We need the cosmetic cover for a left prosthetic foot, size 26. It should look like a bare foot, fill a shoe 275 mm long and 100 mm wide inside, and come off by hand for washing. Volume: 1,000 a year.

Inside stands the mechanical foot in a 0.8 mm sock. From the point on the insole under the leg's axis, x to the heel:

- a spring plate, up to 60 mm wide, touches the insole at x = -95, then curves up at R150 through 6.5° and runs on straight to two tips at x = -169, 7 mm up
- a heel block, 53 mm wide, reaches x = 56 and touches at x = 40
- the spring plate's rear end reaches x = 52; the rigid edge above it ends at x = 48, 39.5 mm up

The top of the leg connection stands 59.4 mm above the insole and may be at most 75 mm above the shoe. The foot must not slip forward or lift at the heel. The forefoot bends at every step.

The cover has to bend with the foot yet hold it, so it is rubber, a cast polyurethane elastomer of 70 Shore A. Skin and sole are one moulding, with no glued joint to open. It must peel off its last through the ankle, which keeps the walls thin: 2 mm ahead, 2.5 mm round the heel, a little more at the sole's edge.

The pads under ball and heel are about 6 mm thick, which puts the connection's top some 66 mm above the shoe, sock included. Grooves 2 mm wide, every 4.5 mm, make them supple and leave a 3 mm floor.

Two 10 mm wide stops ahead of the spring's tips keep the foot from sliding forward. At the heel, two ribs carry a ledge 41 mm above the insole. It reaches about 5 mm over the rigid rear edge and snaps over it. The sock, 0.8 mm under the heel and 0.8 mm over the edge, takes up the 1.5 mm of height between edge and ledge. Side ribs stand 1 mm off the spring plate, room that the sock fills, and some 1.7 mm off the heel block, which can shift about 1 mm to either side.

Outside it measures about 266 × 97 mm, with five toes and sunk nails.

The part in build123d (millimetres):

```python
"""Shell, standing on z = 0, the shoe's insole. The point under the leg's axis, from which the foot is measured, lies at WORN_AT,
and the foot is turned there by WORN_TURN. The keel is the spring plate, the wedge the heel block."""

import functools
import math
from bisect import bisect
from build123d import *

KEEL_SLOPE = 13.5  # of the keel's rear, standing on the floor
KEEL_T = 8  # the keel's thickness from the heel to the rocker
KEEL_REAR, KEEL_TIP = 52, -168
KEEL_W, BALL_W, BALL_X = 54, 60, -122
ROCKER_X, ROCKER_R, ROCKER_TURN = -64, 150, 20  # the curve under the ball
KEEL_TAPER = [(-90, 6), (-112, 4), (-135, 3), (KEEL_TIP, 2.5)]  # x, thickness: supple tips keep the ground's lever short
TOE_CORNER = (-165, 12)
TIP_R = 4
SLOT_W = 2
TOE_ROOT = -72
NOSE_X = -36
ANKLE_AT, ANKLE_TURN = (8, 4.5), -14
RIM_Z, RIM_TILT, RIM_L, RIM_W, LIP_H, LIP_R = 90, 3, 105, 74, 2.5, 0.6
OPENING_INNER = [(-24, 22), (-8, 29), (9, 30), (27, 22), (43, 10)]
OPENING_OUTER = [(40, -16), (26, -22), (11, -23), (-8, -17), (-27, -8)]
COLLAR_DEPTH, COLLAR_TILT, COLLAR_STEP = 8, -2, 1  # the thick band under the rim, which steps into the opening below the lip
SHELL_WALLS = [(15, 2), (50, 2.5)]  # x and wall: supple ahead, and stouter round the heel lock
WELT = [(2, 0), (6, 0.6), (12, 0)]  # z, and how much thicker it is round the sole's edge, where the shoe rubs
SOLE_T = 6
WORN_AT, WORN_TURN, SOCK_PLAY = (1, 2.5, SOLE_T), -2, 1  # where the foot stands inside it, and the room for the sock all round
PADS = [(-78, 0), (-66, -SOLE_T), (-2, -SOLE_T), (10, 0), (55, 0), (75, -SOLE_T)]  # between and behind the pads the sole is only the wall
CUP_REAR, CUP_R = 57, 21  # the room round the wedge
TOE_STOP_Y, TOE_STOP_W, TOE_STOP_L = 8, 10, 30  # a stop ahead of each of the keel's tips keeps the heel under its lock
RIB_T, SIDE_RIBS = 2.5, [(-125, 9), (-105, 7), (18, 15), (36, 15)]  # x and height of the ribs that hold keel and wedge sideways
LOCK_RIB_Y, LEDGE_X, LEDGE_Z, LEDGE_W, LEDGE_T = 6, 43, 41, 30, 3.5
HEEL_LOCK = [(72, -SOLE_T), (CUP_REAR, -SOLE_T), (CUP_REAR, 15), (53.5, 30), (53.5, 39.5), (52, LEDGE_Z), (LEDGE_X, LEDGE_Z),
             (LEDGE_X, LEDGE_Z + RIB_T), (72, 93)]
GROOVES, GROOVE_W, GROOVE_PITCH, GROOVE_WEB = [(-165, 20), (12, 10)], 2, 4.5, 3
TREAD = [(-167, -8), (-140, -31), (-115, -43), (-75, -41), (10, -27), (42, -26), (54, -20),
         (54, 19), (42, 25), (10, 25), (-75, 30), (-140, 29), (-167, 26)]  # the outline at which the grooves end
FOOT_ROWS = [(-166, -17, 9, 33, 5, 12, 20), (-152, -28, 9, 37, 3, 12, 25), (-138, -38, 10, 40, 2, 12, 30.5),
             (-122, -46, 12, 43, 1, 12, 36), (-102, -51, 14, 45, 0.2, 12, 43.5), (-80, -49, 15, 44, 0.5, 13, 53),
             (-55, -44, 14, 41, 1, 16, 62.5), (-28, -39, 9, 38, 1.2, 19, 66), (5, -36, 3, 36, 0.7, 20, 62), (40, -32, 1, 35, 0.2, 20, 54)]
FOOT_ENDS = (15, 32)
SOLE_FULLNESS = [(-40, 3.5), (20, 5)]  # x, and how square the sole's edge is there
ANKLE_ROWS = [(40, -72, 4, 54, -25, 0, 28), (54, -68, 4, 55.5, -28, 0, 31), (66, -63, 3, 55, -32, 0, 34),
              (78, -57, 2, 53, -35, 0, 36), (86, -52, 1, 51.5, -36, 0, 36), (94, -48, 0, 51, -36, 0, 36)]
ANKLE_ENDS = (26, 500)
TOES = [[(-181, 27, 17, 12.5, 9.5), (-171, 27.5, 17.5, 13, 11), (-158, 28.5, 17, 13, 12), (-140, 29, 17, 13, 13.5), (-118, 28, 17, 13, 16)],
        [(-185, 5.5, 10.5, 7.5, 7), (-174, 8.5, 13.5, 8, 9), (-160, 10.5, 15.5, 8.5, 11), (-135, 10, 17, 9, 14)],
        [(-179, -6, 9, 7.5, 7), (-168, -4.5, 11.5, 7.5, 9), (-155, -3.5, 13.5, 8, 11), (-130, -4, 15, 8, 15)],
        [(-167, -17.5, 9, 7.5, 7), (-158, -18.5, 11, 8, 9), (-146, -18, 12.5, 8, 11.5), (-122, -17, 14, 8, 14)],
        [(-151, -29, 8, 7, 6), (-143, -31, 9.5, 8, 8.5), (-130, -34, 10.5, 9, 9.5), (-112, -37, 11, 10, 10)]]
TOE_BLEND, WEB_BLEND, ANKLE_BLEND = 1.5, 2.5, 16
NAILS = [((-180.5, 25, 26), 18, 17, 14, 3), ((-185, 3.5, 17), 11, 9, 34, 12), ((-179, -7, 15.5), 10, 9, 32, 12),
         ((-168, -19, 15), 10, 9, 30, 8), ((-152.5, -31, 13.5), 7, 7, 36, 0)]
NAIL_SINK = (-0.2, 0, -0.9)


def sin(degrees):
    return math.sin(math.radians(degrees))


def cos(degrees):
    return math.cos(math.radians(degrees))


def tan(degrees):
    return math.tan(math.radians(degrees))


SEAT_Z = ROCKER_R - ROCKER_X * sin(KEEL_SLOPE) - (ROCKER_R - KEEL_T) * cos(KEEL_SLOPE)
SEAT = Location((0, 0, SEAT_Z), (0, -KEEL_SLOPE, 0))  # the keel's frame over the floor
RIM = Plane(Location((0, 0, RIM_Z), (0, RIM_TILT, 0)))
UNDER_COLLAR = Plane(Location((0, 0, RIM_Z - COLLAR_DEPTH), (0, COLLAR_TILT, 0)))
WORN = Location(WORN_AT, WORN_TURN)
WORN_SIDE = Plane(WORN * Plane.XZ.location)


def keel_point(x, depth=0):
    """The point of the side view that lies depth above the keel's underside at x."""
    turn = math.degrees(math.asin(min(max(ROCKER_X - x, 0) / ROCKER_R, sin(ROCKER_TURN))))
    straight = max(ROCKER_X - x - ROCKER_R * sin(turn), 0)
    return Vector(x, ROCKER_R * (1 - cos(turn)) + (straight * sin(turn) + depth) / cos(turn) - KEEL_T)


KEEL_TIPS = (SEAT * Pos(KEEL_TIP, 0, keel_point(KEEL_TIP, KEEL_TAPER[-1][1]).Y)).position  # their top edge, over the floor
BALL_CONTACT = (SEAT * Pos(ROCKER_X, 0, ROCKER_R - KEEL_T)).position.X  # where the rocker touches the floor


def keel_plan():
    with BuildSketch() as plan:
        with BuildLine():
            heel = RadiusArc((KEEL_REAR, 0), (KEEL_REAR - KEEL_W / 2, KEEL_W / 2), -KEEL_W / 2)
            waist = Line(heel @ 1, (NOSE_X, KEEL_W / 2))
            flank = Line(waist @ 1, (BALL_X, BALL_W / 2))
            toe = TangentArc(flank @ 1, TOE_CORNER, tangent=flank % 1)
            tip = TangentArc(toe @ 1, (KEEL_TIP, SLOT_W / 2 + TIP_R), tangent=toe % 1)
            Line(tip @ 1, (KEEL_TIP, 0))
            mirror(about=Plane.XZ)
        make_face()
    return plan.sketch


def row_at(rows, s):
    """The row at s, on smooth curves through the given rows."""
    s = min(max(s, rows[0][0]), rows[-1][0])
    k = min(bisect(rows, s, key=lambda row: row[0]), len(rows) - 1)
    before, a, b, after = rows[max(k - 2, 0)], rows[k - 1], rows[k], rows[min(k + 1, len(rows) - 1)]
    step = b[0] - a[0]
    t = (s - a[0]) / step
    lead = t * (1 - t) ** 2 * step / (b[0] - before[0]) * (k > 1)
    trail = t * t * (t - 1) * step / (after[0] - a[0]) * (k < len(rows) - 1)
    return [s] + [q + (r - q) * t * t * (3 - 2 * t) + lead * (r - p) + trail * (n - q) for p, q, r, n in zip(before, a, b, after)][1:]


def off_body(rows, ends, full, s, a, b):
    """About how far a point lies outside a body of rows with domed ends. full: 2 is an ellipse, 3 fuller; below and above."""
    at, a0, a_mid, a1, b0, b_mid, b1 = row_at(rows, s)
    u = (s - at) / ends[s > at]
    v = (a - a_mid) / abs((a0, a1)[a > a_mid] - a_mid)
    w = abs(b - b_mid) / abs((b0, b1)[b > b_mid] - b_mid)
    n = full[b > b_mid]
    return ((math.hypot(u, v) ** n + w**n) ** (1 / n) - 1) * min(a1 - a0, b1 - b0) / 2


def blend(a, b, width):
    """Two bodies joined with a fillet of about this width."""
    return min(a, b) - max(width - abs(a - b), 0) ** 2 / (4 * width)


def off_foot(x, y, z):
    dx, dy = x - ANKLE_AT[0], y - ANKLE_AT[1]
    along, across = dx * cos(ANKLE_TURN) + dy * sin(ANKLE_TURN), dy * cos(ANKLE_TURN) - dx * sin(ANKLE_TURN)
    foot = off_body(FOOT_ROWS, FOOT_ENDS, (row_at(SOLE_FULLNESS, x)[1], 2.1), x, y, z)
    return blend(foot, off_body(ANKLE_ROWS, ANKLE_ENDS, (2, 2), z, along, across), ANKLE_BLEND)


def off_wall(x, y, z):
    """The same for the inside of the wall, which runs parallel to the skin."""
    here, wall = off_foot(x, y, z), row_at(SHELL_WALLS, x)[1] + row_at(WELT, z)[1]
    return here + wall * math.hypot(off_foot(x + 1, y, z) - here, off_foot(x, y + 1, z) - here, off_foot(x, y, z + 1) - here)


TOE_ROWS = [[(x, y - w, y, y + w, z - h, z, z + h) for x, y, z, w, h in toe] for toe in TOES]


def off_toes(x, y, z):
    toes = [off_body(rows, (toe[0][3], 25), (2.2, 2.3), x, y, z) for rows, toe in zip(TOE_ROWS, TOES)]
    return blend(off_foot(x, y, z), functools.reduce(lambda a, b: blend(a, b, TOE_BLEND), toes), WEB_BLEND)


def on_surface(off, start, way):
    """Where the line from a point inside a body leaves it."""
    start, way, inside, outside = tuple(start), tuple(way), 0, 0
    point = lambda run: [p + run * w for p, w in zip(start, way)]
    while off(*point(outside)) < 0:
        inside, outside = outside, outside + 3
    for _ in range(12):
        middle = (inside + outside) / 2
        inside, outside = (middle, outside) if off(*point(middle)) < 0 else (inside, middle)
    return Vector(point(inside))


def rib(off, angle, top, lower, upper):
    """Points up the skin at this angle round the ankle: from under the heel, over the widest line, to the plane top."""
    up, out = Vector(0, 0, 1), Vector(-cos(angle), sin(angle))
    widest = row_at([(0, 12), (20, 12), (70, 20), (180, 20)], abs(angle))[1]
    centre = Vector(*ANKLE_AT, widest)
    edge = on_surface(off, centre, out)
    end = on_surface(off, top.intersect(Axis(centre, up)), out - up * (out.dot(top.z_dir) / top.z_dir.Z))
    points = [on_surface(off, (*ANKLE_AT, RIM_Z / 4), -up) + out * 6]
    for share in (k / lower for k in range(1, lower + 1)):
        spot = edge - out * 6 + (centre + out * 12 - edge) * (1 - share**1.5) ** 2.4
        points.append(on_surface(off, spot, out * sin(90 * share**3) - up * cos(90 * share**3)))
    steep = (end - edge).normalized().Z
    way = out * steep - up * (end - edge).normalized().dot(out)
    for k in range(1, upper):
        spot = edge + (end - edge) * ((1 - steep**4) * (k / upper) ** 2.2 + steep**4 * k / upper)
        inward = min((spot - centre).dot(out) / steep, (spot.Z - widest) / max(way.Z, 1e-6))
        points.append(on_surface(off, spot - way * inward, way))
    return points + [end]


def over_toes(point):
    """A point of the foot, moved square to its surface out onto the toes."""
    normal = Vector([off_foot(*(point + step)) - off_foot(*(point - step)) for step in ((6, 0, 0), (0, 6, 0), (0, 0, 6))])
    return on_surface(off_toes, point, normal.normalized()) if point.X < TOE_ROOT else point


def skin(off, top, count, crowding, lower, upper, move=Vector):
    """A solid lofted through rings round the foot. Its ribs crowd toward the toes."""
    angles = [2 * math.degrees(math.atan(tan(180 * i / count - 90) / crowding)) for i in range(count)]
    ribs = [[move(point) for point in rib(off, angle, top, lower, upper)] for angle in angles]
    seams = [0, count // 7, count - count // 7, count]
    rings = zip(*ribs, ribs[0])
    return Solid.make_loft([Wire([Edge.make_spline(list(ring[a : b + 1]), parameters=list(range(b - a + 1))) for a, b in zip(seams, seams[1:])]) for ring in rings])


@functools.cache
def shell_outside():
    """The shell as a solid foot, with its lip and sunk nails."""
    foot = skin(off_foot, RIM.offset(-LIP_H), 168, 7.5, 16, 30, over_toes)
    with BuildPart() as nails:
        for middle, length, width, slope, turn in NAILS:
            with BuildSketch(Plane(Pos(middle) * Rot(0, 0, turn) * Rot(0, -slope, 0))):
                RectangleRounded(length, width, 0.42 * width)
            extrude(amount=width / 2, both=True)
        add(foot.moved(Pos(NAIL_SINK)), mode=Mode.SUBTRACT)
    with BuildPart() as outside:
        with BuildSketch(RIM):
            with Locations(ANKLE_AT):
                Ellipse(RIM_L / 2, RIM_W / 2, rotation=ANKLE_TURN)
        extrude(amount=-LIP_H)
        fillet(outside.edges().sort_by(Axis.Z)[-1], LIP_R)
        add(foot)
        add(nails.part, mode=Mode.SUBTRACT)
    return outside.part


def opening_plan(inset):
    with BuildSketch(RIM.offset(-LIP_H)) as plan:
        with BuildLine():
            inner, outer = [Spline([Vector(point) - (Vector(point) - ANKLE_AT).normalized() * inset for point in side])
                            for side in (OPENING_INNER, OPENING_OUTER)]
            Line(inner @ 1, outer @ 0)
            Line(outer @ 1, inner @ 0)
        make_face()
    return plan.sketch


def shell_opening():
    """The opening from above, through lip and band."""
    with BuildPart() as opening:
        extrude(opening_plan(0), amount=2 * LIP_H, dir=(0, 0, 1))
        extrude(opening_plan(COLLAR_STEP), amount=2 * COLLAR_DEPTH, dir=(0, 0, -1))
        split(bisect_by=UNDER_COLLAR)
    return opening.part


def seat_plan():
    """The socked foot from above, about WORN_AT: the keel's outline, and the room round the wedge."""
    with BuildSketch() as plan:
        add(keel_plan().moved(Pos(KEEL_TIPS.X - KEEL_TIP, 0)))
        with Locations((CUP_REAR - SOCK_PLAY - KEEL_W / 2, 0)):
            RectangleRounded(KEEL_W, KEEL_W, CUP_R - SOCK_PLAY)
        offset(amount=-TIP_R)
        offset(amount=TIP_R + SOCK_PLAY)
    return WORN * plan.sketch


def pads_side():
    """All that lies under the socked foot at ball and heel, about WORN_AT: the insole rises with the keel's toes."""
    with BuildSketch() as side:
        with BuildLine():
            toes = JernArc((BALL_CONTACT, 0), (-1, 0), ROCKER_R, KEEL_SLOPE - ROCKER_TURN)
            front = toes @ 1 + (toes % 1) * 1.5 * BALL_W
            Polyline(toes @ 1, front, (front.X, -2 * SOLE_T), (PADS[-1][0], -2 * SOLE_T), *PADS[::-1], toes @ 0)
        make_face()
    return side.sketch


def shell_ribs():
    """The side ribs, the toe stops and the heel lock, reaching out into the wall."""
    with BuildPart() as lock:
        with BuildSketch(WORN_SIDE):
            Polygon(*HEEL_LOCK, align=None)
        extrude(amount=LEDGE_W / 2, both=True)
        with BuildSketch(Plane(WORN * Plane.YZ.location)):
            with Locations((-LOCK_RIB_Y, 0), (LOCK_RIB_Y, 0)):
                Rectangle(RIB_T, 2 * RIM_Z)
            with Locations((0, LEDGE_Z + LEDGE_T / 2)):
                Rectangle(LEDGE_W, LEDGE_T)
        extrude(amount=RIM_L, mode=Mode.INTERSECT)
    with BuildPart() as ribs:
        with BuildSketch(WORN_SIDE):
            for x, height in SIDE_RIBS:
                with Locations((x, height / 2)):
                    Rectangle(RIB_T, height)
        extrude(amount=BALL_W, both=True)
        with BuildSketch(Plane(WORN)):
            with Locations([(KEEL_TIPS.X, y) for y in (-TOE_STOP_Y, TOE_STOP_Y)]):
                Rectangle(TOE_STOP_L, TOE_STOP_W)
        extrude(amount=RIM_Z)
        extrude(seat_plan(), amount=RIM_Z, both=True, mode=Mode.SUBTRACT)
        add(lock.part)
    return ribs.part


@functools.cache
def shell_last():
    """The room inside the shell. Toe stops and ribs hold keel and wedge on all sides, and the heel lock holds them down."""
    with BuildPart() as last:
        add(skin(off_wall, UNDER_COLLAR, 70, 2.5, 12, 28))
        extrude(WORN_SIDE * pads_side(), amount=BALL_W, both=True, mode=Mode.SUBTRACT)
        add(shell_ribs(), mode=Mode.SUBTRACT)
    return last.part


def insole_z(x):
    """The insole's height at x, about WORN_AT."""
    run = max(BALL_CONTACT - x, 0)
    turn = math.degrees(math.asin(min(run / ROCKER_R, sin(ROCKER_TURN - KEEL_SLOPE))))
    return ROCKER_R * (1 - cos(turn)) + (run - ROCKER_R * sin(turn)) * tan(turn)


def sole_grooves():
    with BuildPart() as grooves:
        with BuildSketch(WORN_SIDE):
            places = [first + k * GROOVE_PITCH for first, count in GROOVES for k in range(count)]
            with Locations([(x, insole_z(x) - GROOVE_WEB - SOLE_T) for x in places]):
                SlotOverall(2 * SOLE_T, GROOVE_W, rotation=90)
        extrude(amount=BALL_W, both=True)
        with BuildSketch(Plane(WORN)):
            Polygon(*TREAD, align=None)
        extrude(amount=RIM_Z, both=True, mode=Mode.INTERSECT)
    return grooves.part


with BuildPart() as shell:
    add(shell_outside())
    add(sole_grooves(), mode=Mode.SUBTRACT)
    add(shell_last(), mode=Mode.SUBTRACT)
    add(shell_opening(), mode=Mode.SUBTRACT)

result = shell.part
```
